The tip of a quadcopter's motor arm needs a shoe against knocks, which also carries an 8 mm stick-on foot centred 12.3 mm from the motor's axis at 45 degrees; two corners take this hand, so 600 are needed a year. From the axis, x outward along the arm, the tip is 3.5 mm thick with a 6 mm wide beam, two horns of 2.8 mm radius at (10.4, ±10.4), a lug of 3.2 mm radius at (-3.2, -3.2), hollows of 1.8 mm radius at (-8, -4.8), (-1, -7.9) and (8.8, 0) and one of 4 mm at (-6.3, 7). M2 screws with heads 3.5 mm across and 1.3 mm high enter from below on a 4.5 mm radius: those at 45 and -135 degrees must clamp the motor on the bare arm, while the one at -45 degrees may hold the shoe. A landing on one foot brings up to 65 N, and the motor above runs warm.

The shoe has to follow an irregular outline and take knocks, so it is sintered in PA12, which is tough and needs no mould.

It is a tray: a 2 mm floor under the arm and a 1.4 mm wall round it, with 0.2 mm play. The wall ends level with the arm's top, 5.5 mm up, so the motor still sits on the arm. The tray stops 9 mm behind the axis, where the plain beam begins.

Two holes of 4 mm let the clamping screws' heads through to the arm, so no plastic can creep under them and loosen the motor. The third head sits in a 0.8 mm recess and holds the shoe on 1.2 mm of floor.

The foot covers about 50 mm², so 65 N presses with 1.3 MPa, straight through the floor into the arm. The lower edge has a 0.5 mm chamfer and the upper one a 0.6 mm radius.

The model, in build123d:

```python
"""Arm guard. For the rear right and front left arms; x runs along the beam."""

import math
from build123d import *

M2_CLEAR = 2.2
BUTTON_HEAD = 3.5
GUARD_FLOOR = 2
ARM_T = 3.5
LOBE_R = 3.2
BEAM_W = 6
HORN_REACH, HORN_R = 10.4, 2.8  # the two horns of an arm's tip, along and across the beam
MOTOR_PCD = 9
MOTOR_SCREWS, GUARD_SCREW = (-135, 45), -45  # from the beam's direction
GUARD_WALL, GUARD_BACK, GUARD_SINK = 1.4, 9, 0.8
PRINT_PLAY = 0.2
ON_FLOOR = (Align.CENTER, Align.CENTER, Align.MIN)


def polar(r, angle, x=0, y=0):
    return x + r * math.cos(math.radians(angle)), y + r * math.sin(math.radians(angle))


def contour(circles):
    """An outline of lines and arcs drawn anticlockwise round circles (x, y, r); a negative r is a hollow, 0 a corner."""
    runs = []
    for (x0, y0, r0), (x1, y1, r1) in zip(circles, circles[1:] + circles[:1]):
        heading = math.degrees(math.atan2(y1 - y0, x1 - x0) - math.asin((r1 - r0) / math.hypot(x1 - x0, y1 - y0)))
        runs.append((polar(r0, heading - 90, x0, y0), polar(r1, heading - 90, x1, y1), heading, r1))
    with BuildSketch() as sketch:
        with BuildLine():
            for (start, end, heading, r), following in zip(runs, runs[1:] + runs[:1]):
                Line(start, end)
                if r:
                    TangentArc(end, following[0], tangent=polar(1, heading))
        make_face()
    return sketch.sketch


def tip_circles(grow=0):
    """The two-horned tip of the rear right arm, about the motor's axis with x along the beam."""
    lug = polar(MOTOR_PCD / 2, MOTOR_SCREWS[0])
    circles = [(-8, -BEAM_W / 2 - 1.8, -1.8), (*lug, LOBE_R), (-1, -7.9, -1.8), (HORN_REACH, -HORN_REACH, HORN_R), (8.8, 0, -1.8),
               (HORN_REACH, HORN_REACH, HORN_R), (-6.3, BEAM_W / 2 + 4, -4)]
    return [(s, t, r + grow) for s, t, r in circles]


height = GUARD_FLOOR + ARM_T
with BuildPart() as guard:
    with BuildSketch():
        add(contour([(-2 * GUARD_BACK, 0, BEAM_W / 2 + PRINT_PLAY + GUARD_WALL), *tip_circles(PRINT_PLAY + GUARD_WALL)]))
    extrude(amount=height)
    chamfer(guard.edges().group_by(Axis.Z)[0], 0.5)
    fillet(guard.edges().group_by(Axis.Z)[-1], 0.6)
    split(bisect_by=Plane.YZ.offset(-GUARD_BACK))
    with BuildSketch(Plane.XY.offset(GUARD_FLOOR)):
        add(contour([(-2 * GUARD_BACK, 0, BEAM_W / 2 + PRINT_PLAY), *tip_circles(PRINT_PLAY)]))
    extrude(amount=ARM_T, mode=Mode.SUBTRACT)
    with Locations(*[polar(MOTOR_PCD / 2, a) for a in MOTOR_SCREWS]):  # these two heads pass, and clamp the motor on the bare arm
        Hole(BUTTON_HEAD / 2 + 0.25)
    with Locations(polar(MOTOR_PCD / 2, GUARD_SCREW)):  # the third, lightly tightened, keeps the guard on
        Hole(M2_CLEAR / 2 + 0.1)
        Cylinder(BUTTON_HEAD / 2 + 0.25, GUARD_SINK, align=ON_FLOOR, mode=Mode.SUBTRACT)

result = guard.part
```
